A low power chair for vineyards needs its hull closed from below and in front. The front also meets trellis posts at walking pace. Datum: floor under the middle axle; y rearward, z up, x from the chair's middle.

- Two frame rails, 30 mm wide, at x = ±185, undersides at z = 100. M6 threads in them at y = −265, −40, 190 and 410.
- Side walls with inner faces at x = ±254.
- Two upright ribs behind the front, at x = ±168, rounded to 57.5 mm radius about y = −343, z = 158.
- Rear wall begins at y = 433. The top cover's underside at the front is at z = 224.
- Ground clearance of at least 80 mm, screw heads included.
- Water that enters from above must run out, also below the chains at x = ±221.
- Stones, mud, hosing; 10 pieces a year.

Floor and front are one sheet, so there is no seam where posts and stones strike. It is 2 mm 5052-H32, laser-cut flat at about 996 mm long and then rolled at one end.

The nose has an inside radius of 58 mm, which leaves 0.5 mm to the ribs; a bump at a rib closes that gap and the rib takes the blow. But the ribs stand 336 mm apart, and with them alone a post that strikes between them meets the bare 2 mm sheet and dents it. So the frame's designer is asked for a round steel tube, 40 x 3 mm and 332 mm long, welded from rib to rib at z = 158 with its front flush with theirs, to carry such a blow to them. Its welds are dressed flush in front, and it has a 3 mm vent. In S235 it bends for good only from 4 x 235 N/mm² x 3000 mm³ / 332 mm = 8.5 kN at its middle, 3.7 times the weight of the chair with its rider (235 kg). The nose clears the tube by the same 0.5 mm as the ribs. Above, the sheet runs back 35 mm as a lip, with its top at z = 218, under the cover.

The pan is 507 mm wide, 0.5 mm short of the wall on each side, so it can slide in from the front, round the ribs. Eight 6.6 mm holes match the rails. Six 10 mm drains lie in two rows, at the middle and below the chains on both sides.

The sheet's underside is at z = 98, and about 3 mm of screw head still leaves 95 mm of clearance. Floor edges and drains are broken, then the pan is powder coated.

The part in build123d (millimetres):

```python
"""Belly pan."""

from functools import cache
from build123d import *

SIDES = (1, -1)  # left, right
CLEAR = {3: 3.4, 4: 4.5, 5: 5.5, 6: 6.6, 8: 9, 10: 10.2}  # holes for screws; tapped holes stand at the thread's size
CHAIN_08B = (12.7, 8.5, 7.8, 11.8, 3, 7.2)
ROW_STEP = 20
AXLE_STEP = 27 * CHAIN_08B[0]
OUTER_ROW_X = 241
INNER_ROW_X = OUTER_ROW_X - ROW_STEP
TENSIONER_Y = AXLE_STEP / 2
PAN_T = 2
NOSE_R = 58
NOSE_LIP = 35
PAN_HALF = 253.5
PAN_SCREWS_Y, PAN_DRAIN = (-265, -40, 190, 410), 10
RAIL_X = 185
FRAME_REAR = 433
Y = Vector(0, 1, 0)
Z = Vector(0, 0, 1)
DOWN = (Align.CENTER, Align.CENTER, Align.MAX)
CUT = Mode.SUBTRACT


def place(origin, z=Z, x=None):
    return Location(Plane(origin, x_dir=x, z_dir=z))


def drill(d, depth, way, *mouths):
    """Holes into the open part, whose mouths look along way."""
    with Locations(*[place(m, way) for m in mouths]):
        Cylinder(d / 2, depth, align=DOWN, mode=CUT)


@cache
def make_belly_pan():
    """Its rolled nose is the bumper. The origin lies on the nose's axis at the chair's middle; x runs rearward, y up and z across the chair."""
    with BuildPart() as part:
        with BuildSketch():
            Circle(NOSE_R + PAN_T)
            Circle(NOSE_R, mode=CUT)
            Rectangle(2 * NOSE_R, 3 * NOSE_R, align=(Align.MIN, Align.CENTER), mode=CUT)
            with Locations((0, NOSE_R)):
                Rectangle(NOSE_LIP, PAN_T, align=Align.MIN)
            with Locations((0, -NOSE_R - PAN_T)):
                Rectangle(AXLE_STEP + FRAME_REAR, PAN_T, align=Align.MIN)
        extrude(amount=PAN_HALF, both=True)
        drill(CLEAR[6], PAN_T, Y, *[(AXLE_STEP + y, -NOSE_R, s * RAIL_X) for y in PAN_SCREWS_Y for s in SIDES])
        drill(PAN_DRAIN, PAN_T, Y, *[(AXLE_STEP + k * TENSIONER_Y, -NOSE_R, x) for k in SIDES for x in (-INNER_ROW_X, 0, INNER_ROW_X)])  # drains
    return part.part


result = make_belly_pan()
```
